A robot wing 15 mm long hangs on a passive film hinge and comes off with it when worn. We need the leaf that joins the film to the wing's root. Two go in each hinge, one above and one below the film, so 80 a year.

The datum is the pitch axis, at the inner end of the wing's root.
- The film is 0.01 mm thick and 2.2 mm wide, from 1.05 mm inboard to 1.15 mm outboard, and reaches 0.3 mm behind the axis. Adhesive 0.0125 mm thick lies between it and each leaf.
- The fixed leaves ahead of the axis are 0.16 mm thick, with edges 0.083 mm from it. Your edges must meet them at 50° of pitch either way.
- From 0.67 mm inboard the hinge runs over the crank that swings the wing. The crank's top lies 0.378 mm below the axis and reaches 0.3 mm behind it.
- The root's bonding pad starts 0.3 mm behind the axis and runs about 1 mm outboard. A hole of 0.18 mm in it, 0.5 mm outboard and 0.525 mm behind, is there for sighting.

The air pushes on the wing's face with up to 2.2 mN, 9.5 mm outboard.

To stop at 50° both ways the hinge must be symmetrical about its axis. This leaf is therefore 0.16 mm phenolic laminate too, with its front edge 0.083 mm behind the axis.

That edge runs the film's whole 2.2 mm. The air's moment along the wing, 2.2 mN × 9.45 mm = 21 µN m about the hinge's middle, tries to tear the film at its ends, and a full-width leaf spreads it as far as it can.

Behind the film the leaf narrows to a fork 1.0 mm wide that ends 0.65 mm from the axis and lies on the root's pad. A sloping flank on the inboard side leads the wide part into the fork, and its inside corner is rounded. Over the crank the leaf ends with the film: at 50° its lower rear edge dips 0.344 mm below the axis and clears the crank by 0.03 mm.

A notch 0.25 mm wide splits the fork. Its round end is concentric with the root's sighting hole, so the wing can be lined up under the microscope.

The leaf is slotted, pressed on dowels with the film and then lasered to outline.

The model, in FreeCAD:

```python
"""Wing leaf. Leaf whose fork lies on the wing's root.

x runs outboard and y forward from the datum; z = 0 is a face of the leaf, not the pitch axis.
"""

import math
import FreeCAD as App
import Part
from FreeCAD import Vector

FRAME_T = 0.16
PITCH_FILM_T = 0.01  # polyimide in the wing hinges; 0.0075 is too soft a spring in a gap as wide as the kerf
ADHESIVE_T = 0.0125  # acrylic sheet under each face, and nowhere else
CORNER_R = 0.09  # inside corners, a little over half the kerf
PITCH = 50
LEAF_T = FRAME_T  # thick, so that the stop leaves the film a long gap
HINGE_T = PITCH_FILM_T + 2 * (ADHESIVE_T + LEAF_T)
PITCH_GAP = HINGE_T * math.tan(math.radians(PITCH / 2))  # the leaves' edges meet at the pitch limit
HINGE_W, HINGE_OUT = 2.2, 1.15  # it runs in over the crank, to bear the wing's flapping moment
HINGE_IN = HINGE_OUT - HINGE_W
HINGE_LAP = 0.3  # from the axis to each edge of the film
FORK_W, FORK_L, FORK_FLARE = 1.0, 0.65, 0.3
NOTCH_W, NOTCH_L = 0.25, 0.25

plan = [(0, -FORK_L), (FORK_W, -FORK_L), (HINGE_OUT, -HINGE_LAP), (HINGE_OUT, -PITCH_GAP / 2),
        (HINGE_IN, -PITCH_GAP / 2), (HINGE_IN, -HINGE_LAP), (-FORK_FLARE, -HINGE_LAP)]
outline = Part.makePolygon([Vector(x, y, 0) for x, y in plan + plan[:1]])
leaf = Part.Face(outline).extrude(Vector(0, 0, LEAF_T))

# the only corner that points into the outline is where the fork meets the hinge
corner = Vector(-FORK_FLARE, -HINGE_LAP, LEAF_T / 2)
leaf = leaf.makeFillet(CORNER_R, [e for e in leaf.Edges if e.CenterOfMass.distanceToPoint(corner) < 1e-4])

# round-ended notch, open at the fork's end
x0, x1 = FORK_W / 2 - NOTCH_W / 2, FORK_W / 2 + NOTCH_W / 2
y0, y1 = -FORK_L - NOTCH_L, -FORK_L + NOTCH_L - NOTCH_W / 2
notch = Part.Wire([
    Part.LineSegment(Vector(x0, y0, 0), Vector(x1, y0, 0)).toShape(),
    Part.LineSegment(Vector(x1, y0, 0), Vector(x1, y1, 0)).toShape(),
    Part.Arc(Vector(x1, y1, 0), Vector(FORK_W / 2, -FORK_L + NOTCH_L, 0), Vector(x0, y1, 0)).toShape(),
    Part.LineSegment(Vector(x0, y1, 0), Vector(x0, y0, 0)).toShape(),
])
leaf = leaf.cut(Part.Face(notch).extrude(Vector(0, 0, LEAF_T)))

result = leaf
Part.show(result)
```
